The bumper of a 142 kg tracked mower must come off for repair. This part joins one of its two supports to the frame.

- Support: a steel block 25 mm wide and 20 mm high, which meets the middle of this part's front. The bumper's tube at its other end, where push and pull act, lies 8 mm lower.
- Frame: the flat front of a 30 mm high square tube, which may be drilled at mid height.
- Push: up to 3 kN straight back when the mower hits a post.
- Pull: 1.4 kN forward, when the bumper is hooked on a stump and the machine reverses.
- A spanner must reach the fasteners from the front, beside the support.
- 800 a year, for outdoor use.

The push goes straight through into the tube, so the pull sets the size. A flat S235 plate, laser-cut, with one bolt on each side of the block is enough.

The two 9 mm holes for M8 lie 50 mm apart. That leaves 3.5 mm between an 18 mm nut flange and the block, for the weld. Each bolt holds 700 N at 12.5 mm from the block's side, which bends the plate with 8.75 N m. At 30 mm wide and 4 mm thick that is 8,750 / 80 = 109 MPa. The pull acts 8 mm below the bolts, so it also twists the plate on each side of the block with 700 x 8 = 5,600 N mm. That is a shear of 5,600 / (0.305 x 30 x 4²) = 38 MPa. Together they make √(109² + 3 x 38²) = 127 MPa, just over half of the 235 MPa yield, so the plate holds.

The plate is as high as the tube, 30 mm, and 76 mm long, so 13 mm remains from each hole's centre to the end and the nut's flange sits fully on steel. The corners are rounded to 4 mm.

CAD program (build123d, mm):

```python
"""Bumper foot."""

import math
from build123d import *

SIDES = (-1, 1)  # left, right
BRACKET = 4
CLEAR = {3: 3.4, 4: 4.5, 5: 5.5, 6: 6.6, 8: 9, 10: 11}  # clearance holes
TUBE = 30
FOOT_BOLT = 25


def upward(edges):
    face = Face(Wire(edges))
    return face if face.normal_at().Z > 0 else -face


def rounded(*corners):
    """A polygon whose corners (x, y, radius) are rounded."""
    points, runs = [Vector(c[0], c[1]) for c in corners], []
    for k, corner in enumerate(corners):
        here, r = points[k], corner[2] if len(corner) > 2 else 0
        a, b = (points[k - 1] - here).normalized(), (points[(k + 1) % len(points)] - here).normalized()
        half = math.radians(a.get_angle(b)) / 2
        reach = r / math.tan(half)
        runs.append((here + a * reach, here + (a + b).normalized() * (r / math.sin(half) - r) if r else None, here + b * reach))
    edges = []
    for (start, middle, end), following in zip(runs, runs[1:] + runs[:1]):
        if middle is not None:
            edges.append(Edge.make_three_point_arc(start, middle, end))
        if (following[0] - end).length > 1e-6:
            edges.append(Edge.make_line(end, following[0]))
    return upward(edges)


def oblong(width, height, r):
    return rounded(*[(a * width / 2, b * height / 2, r) for a, b in ((-1, -1), (1, -1), (1, 1), (-1, 1))])


outline = oblong(76, TUBE, 4)
t = BRACKET
holes = [(s * FOOT_BOLT, 0, CLEAR[8]) for s in SIDES]

with BuildPart() as plate:
    with BuildSketch():
        add(outline)
        for x, y, d in holes:
            with Locations((x, y)):
                Circle(d / 2, mode=Mode.SUBTRACT)
    extrude(amount=t / 2, both=True)

result = plate.part
```
